The middle knuckle of a lamp's wall pivot joins the swinging arm to two fixed knuckles, one above and one below. From the hub's centre, the fixed knuckles are 22 mm across and their faces lie 8.9 mm up and down; the joint needs a 0.4 mm gap at each. Two hollow pivots with M9 × 0.75 threads enter 5.5 mm from above and below. The arm is a 12 mm steel tube with a 9 mm bore, leaving level at mid-height, and a 4.6 mm bundle of leads turns from the lower pivot into it. A 2.5 mm stop pin, 8.6 mm from the axis and opposite the arm, must stand out at both ends. A hand on the lamp bends the arm with 20 N m. The hub is in full view, polished and bright. We need 4,000 a year.

Turned C360 brass suits a small, visible part with fine threads: it cuts cleanly, takes silver braze, and polishes well before chrome. The hub matches its neighbours at 22 mm across, and the two gaps make it 17 mm high.

The arm sits in a flat-bottomed 12.1 mm seat, 5.5 mm deep, which leaves 2.45 mm of brass above and below. The seat is shallower at its sides and counts as 5.1 mm deep in bending, so the 20 N m puts about 20,000 / (π × 6² × 5.1) = 35 MPa of shear on the braze, which silver braze carries easily. A 9 mm bore runs on from the seat to the axis for the leads.

Each face is tapped 6.7 mm deep, 1.2 mm more than the pivots enter, so they tighten on their shoulders and not on the thread's end. The pivots then end 6 mm apart, standing 1.5 mm over the edges of the arm's bore, which keeps the leads off those edges. The stop pin is pressed through a hole drilled right through.

The model, in CadQuery:

```python
"""Hub."""

import cadquery as cq

EDGE = 0.3  # broken edges
BRAZE_PLAY = 0.1
KNUCKLE_D = 22
HUB_H = 17
PIVOT_THREAD = 9
PIVOT_PITCH = 0.75
HUB_IN = 5.5
TAPPED_PAST = 1.2
PIN_D = 2.5
PIN_RADIUS = 8.6
TUBE_D = 12
TUBE_BORE = 9
DEEP_SEAT = 5.5


def rod(d, start, end):
    """A cylinder along z."""
    return cq.Workplane("XY", origin=(0, 0, start)).cylinder(
        end - start, d / 2, centered=(True, True, False)
    )


def cross_rod(d, start, end):
    """A cylinder toward +x."""
    return rod(d, 0, end - start).val().moved(cq.Location((start, 0, 0), (0, 90, 0)))


def tube_seat(part, floor):
    """The arm's seat; the tube's bore runs on from its floor to the axis."""
    return part.cut(cross_rod(TUBE_D + BRAZE_PLAY, floor, KNUCKLE_D)).cut(
        cross_rod(TUBE_BORE, 0, floor)
    )


end, tapped = HUB_H / 2, HUB_IN + TAPPED_PAST
hub = (
    rod(KNUCKLE_D, -end, end)
    .edges("%CIRCLE")
    .chamfer(EDGE)
    .cut(rod(PIVOT_THREAD - PIVOT_PITCH, -end, end))
    .cut(rod(PIVOT_THREAD, -end, tapped - end))
    .cut(rod(PIVOT_THREAD, end - tapped, end))
)
hub = tube_seat(hub, DEEP_SEAT)

result = hub.cut(rod(PIN_D, -HUB_H, HUB_H).translate((-PIN_RADIUS, 0, 0)))
```
